Over the electronics of a robot's wrist joint goes a removable cover that stands up to knocks and keeps out dust and splashes. From the crossing of the joint axis and the side branch, the housing's rim (75 mm outside, 69 inside) lies on a plane through z = 38 that rises 11° toward the branch, with a foam gasket on it, 3 mm thick when free and compressed to 2; three hexagon posts, 5.5 across flats with M3 threads, end at z = 48.4 on a radius of 28, at 60°, 180° and 300° from the branch. The tallest plug inside reaches z = 48.7, a technician opens it from outside, and 90 are made a year.

Three pillars inside a shell with a slanted rim would need a costly mould, and 90 a year do not repay one. The cap is printed in PA12 powder, which needs no supports under the pillars, and tumbled smooth.

It matches the housing's 75 mm and has a 2.2 wall. The top is at z = 56, so its inner face clears the tallest plug by about 5 mm. The edge slopes in by 7 over 8 mm and is rounded, so it does not catch on sleeves or hoses.

The rim follows the slant, 2 mm above the housing's. The cap is therefore about 23 deep away from the branch and 9 beside it, and opening it bares the board from the deep side.

Each pillar is 9 across and reaches down to z = 45.4, so its 6.6 bore goes 3 mm over the post once the gasket is compressed. On the free gasket the cap stands 1 mm higher, and the pillars still slip 2 mm over the posts, which centres the cap before the screws go in. With a reach of only 1 mm, their mouths would then be just level with the posts' ends. The screw heads sit in recesses 5 deep, on 2.6 of nylon, below the surface.

CAD program (build123d, mm):

```python
"""Small cap."""

import math
from types import SimpleNamespace
from build123d import *

SEAM_SLANT = 11
GASKET_GAP = 2
CAP_WALL = 2.2
DECK = 11.8  # the housing's back wall, on which the board's posts stand
POST_H = 25
BOARD_T = 1.6
CAP_POST_H = 10
# The joint's axis is z, with the cap at +z; the branch leaves along +x
SMALL = SimpleNamespace(d=75, top=56, seam=38, crown=(7, 8), post_r=28, post_angles=(60, 180, 300), board_z=DECK + POST_H)
UP = (Align.CENTER, Align.CENTER, Align.MIN)
CUT = Mode.SUBTRACT


def polar(r, angle):
    return r * math.cos(math.radians(angle)), r * math.sin(math.radians(angle))


def outline(points, plane=Plane.XY):
    """A closed sketch; a third number breaks that corner, by a chamfer, or by a radius if it is negative."""
    with BuildSketch(plane) as sketch:
        Polygon(*[p[:2] for p in points], align=None)
        for x, y, size in (p for p in points if len(p) > 2):
            corner = sketch.vertices().sort_by_distance((x, y, 0))[0]
            chamfer(corner, size) if size > 0 else fillet(corner, -size)
    return sketch.sketch


def rod(d, z0, z1, xy=(0, 0), mode=Mode.ADD):
    with Locations((*xy, z0)):
        Cylinder(d / 2, z1 - z0, align=UP, mode=mode)


def seam_plane(j, lift=0):
    return Plane(Pos(0, 0, j.seam) * Rot(0, -SEAM_SLANT, 0)).offset(lift)


j = SMALL

r, (across, down) = j.d / 2, j.crown
post_top, screw_seat = j.board_z + BOARD_T + CAP_POST_H, j.top - 5
pillar_end = post_top - 3  # still 2 over the posts while the gasket is free

def shape(wall):
    return outline([(0, 0), (r - wall, 0), (r - wall, j.top - down - wall / 2, wall - 7), (r - across - wall / 2, j.top - wall, wall - 9), (0, j.top - wall)], Plane.XZ)

with BuildPart() as part:
    revolve(shape(0), Axis.Z)
    revolve(shape(CAP_WALL), Axis.Z, mode=CUT)
    with BuildPart():  # pillars that reach down over the posts
        for angle in j.post_angles:
            rod(9, pillar_end, j.top, polar(j.post_r, angle))
        revolve(shape(CAP_WALL / 2), Axis.Z, mode=Mode.INTERSECT)
    split(bisect_by=seam_plane(j, GASKET_GAP))
    for angle in j.post_angles:
        place = polar(j.post_r, angle)
        rod(6.6, pillar_end, post_top, place, CUT)
        rod(3.4, post_top, j.top, place, CUT)
        rod(6.4, screw_seat, j.top, place, CUT)

result = part.part
```
